On each side of a moving gantry a toothed belt turns a shaft, and a pinion on the shaft's inner end drives along a fixed rack. Please design that shaft.

All positions run outward from the inner end:
- pinion: 0 to 40, bore 20, key 6 wide and 32 long; the teeth fill 0 to 26, and a screw clamps the slit hub behind them to the shaft
- first bearing: bore 30, centre at 79
- belt pulley: bore 30, from 145 to 183, key 8 wide and 32 long
- second bearing: bore 30, centre at 218; its ring ends at 243 and is locked by a grub screw

The pinion's pitch diameter is 48. At peak it pushes with 2.7 kN along the rack, in both directions and many times an hour; a third of that is normal. The pinion must be replaceable without pulling the shaft. We need 40 a year.

The pinion overhangs its bearing, so bending decides the material. Tooth force with its radial part is 2.7 / cos 20° = 2.87 kN, acting at 13 from the end. At the step to 30 mm, 27 further on, that is 78 N m, or 99 MPa on a 20 mm section. Torque of 65 N m adds 41 MPa of shear, together about 122 MPa. The step and the key seat sharpen that, and it reverses, so I choose 42CrMo4 rather than plain carbon steel. A fatigue crack can start in the step's inside corner if it is left sharp: with only a tool tip's 0.2 mm there, the bending peak would be about three times the 99 MPa. So that corner has a radius of 1 mm, which keeps the peak to about twice the 99 MPa. I ask the pinion's designer for a 1.5 mm chamfer in the bore at that end, on spares too, so that the pinion clears the radius and still seats on the shoulder.

The shaft is turned from ground 30 mm bar. The bearings and pulley then sit on the bar's own surface, and only the 20 mm end is cut down. The shoulder at 40 locates the pinion, which slides off inward. At the first bearing the moment is 189 N m, and 30 mm holds it to 71 MPa.

Both key seats face the same way, so they are milled in one setting. The end at 247 stands 4 past the outer bearing's ring.

The part in OpenSCAD (millimetres):

```openscad
/* Pinion shaft. */

$fn = 96;

SHAFT_D = 20;
X_SHAFT_D = 30;
// DIN 6885 A: [width, length, seat from the axis]
PINION_KEY = [6, 32, 6.5];
LARGE_KEY = [8, 32, 11];
PINION_L = 40;
X_PULLEY_L = 38;
SIDE_X = 720;
SIDE_TUBE = [180, 260, 10];
INNER_X = SIDE_X - SIDE_TUBE[0] / 2;
PINION_X = INNER_X - 1;
X_PULLEY_X = 774;
SHAFT_END_X = 876;
STEP_R = 1;  // in the step's inside corner; a 1.5 chamfer in the pinion's bore clears it
CHAMFER = 1;

LENGTH = SHAFT_END_X - PINION_X;

module stepped_shaft() {
    r1 = SHAFT_D / 2;
    r2 = X_SHAFT_D / 2;
    rotate_extrude()
        polygon([
            [0, 0],
            [r1 - CHAMFER, 0],
            [r1, CHAMFER],
            for (a = [180:-7.5:90])
                [r1 + STEP_R + STEP_R * cos(a), PINION_L - STEP_R + STEP_R * sin(a)],
            [r2, PINION_L],
            [r2, LENGTH - CHAMFER],
            [r2 - CHAMFER, LENGTH],
            [0, LENGTH]
        ]);
}

// Round-ended keyway, open towards +x, centred on a level
module key_seat(level, size, d) {
    w = size[0];
    length = size[1];
    seat = size[2];
    translate([seat, 0, level])
        rotate([90, 0, 90])
            linear_extrude(d - seat)
                hull()
                    for (s = [-1, 1])
                        translate([0, s * (length - w) / 2])
                            circle(d = w);
}

difference() {
    stepped_shaft();
    key_seat(PINION_L / 2, PINION_KEY, SHAFT_D);
    key_seat(X_PULLEY_X + X_PULLEY_L / 2 - PINION_X, LARGE_KEY, X_SHAFT_D);
}
```
